The undriven end of a travelling bridge rides on one ball-guide block, and this piece joins the two. From the block's centre, the block is 57 mm long in x and 34 mm wide, with four M4 threads on a 26 mm square in its top. The bridge ends in an upright plate 12 mm thick, centred 28 mm to the left, with M6 threads in its lower edge 25 mm either side of the rail's line. The upright is fitted first; then the pair is set on the block from above. The bridge presses down with up to 370 N. Indoors, 40 a year.

The two neighbours are screwed from opposite sides. M4 screws go down into the block, and M6 screws come up into the upright, so both sets of heads must be sunk.

That sets the thickness at 15 mm. From below, 7 mm hides the M6 heads and 8 mm is left under them; from above, 8 mm hides the M4 heads and 7 mm is left. The M6 counterbores pass the block's side with 2.5 mm to spare.

Strength is no issue: 370 N at 28 mm is 10 N m, about 3 MPa in the full 100 mm width. The outline is 120 x 100 mm with 3 mm corner radii. It is milled from 6061 block, with flat faces for the guide block and the upright.

The model, in build123d:

```python
"""Slider plate."""

from build123d import *

EZ = Vector(0, 0, 1)
CUT = Mode.SUBTRACT


def pm(half, about=0):
    """The pair of values on either side of a middle."""
    return (about - half, about + half)


def grid(xs, ys, zs):
    """Every point that the given values make."""
    xs, ys, zs = (v if hasattr(v, "__iter__") else (v,) for v in (xs, ys, zs))
    return [(x, y, z) for x in xs for y in ys for z in zs]


def square(side, z=0, x=0, y=0):
    return grid(pm(side / 2, x), pm(side / 2, y), z)


CLEAR = {3: 3.4, 4: 4.5, 5: 5.5, 6: 6.6, 8: 9, 10: 11}
COUNTERBORE = {4: 8, 5: 9.5, 6: 11, 8: 15}
M6_GRIP = 8
POST_DEPTH = 100
BLOCK_PITCH = 26
BLOCK_GRIP = 7
BRIDGE_W = 50
BRIDGE_X = pm(BRIDGE_W / 2, 115)
SLIDER_X = 112
SLIDER_T = 15
SIDE_PLATE_T = 12
SIDE_FOOT_Y = pm(25)


def aim(at, way):
    """The place at a point whose z points along way."""
    return Plane(origin=at, z_dir=way).location


def slab(x, y, z, radius, mode=Mode.ADD):
    """A box whose upright edges are rounded."""
    with BuildSketch(Plane.XY.offset(z[0])) as outline:
        with Locations((sum(x) / 2, sum(y) / 2)):
            RectangleRounded(x[1] - x[0], y[1] - y[0], radius)
    extrude(outline.sketch, z[1] - z[0], mode=mode)


def boss(points, way, d, length, mode=Mode.ADD):
    with Locations(*[aim(p, way) for p in points]):
        Cylinder(d / 2, length, align=(Align.CENTER, Align.CENTER, Align.MIN), mode=mode)


def drill(points, way, d, depth):
    boss(points, way, d, depth, CUT)


def counterbore(points, way, m, thickness, grip):
    drill(points, way, CLEAR[m], thickness)
    drill(points, way, COUNTERBORE[m], thickness - grip)


with BuildPart() as plate:
    slab((-67, 53), pm(POST_DEPTH / 2), (0, SLIDER_T), 3)
    counterbore(square(BLOCK_PITCH, SLIDER_T), -EZ, 4, SLIDER_T, BLOCK_GRIP)
    counterbore(grid(BRIDGE_X[0] - SIDE_PLATE_T / 2 - SLIDER_X, SIDE_FOOT_Y, 0), EZ, 6, SLIDER_T, M6_GRIP)

result = plate.part
```
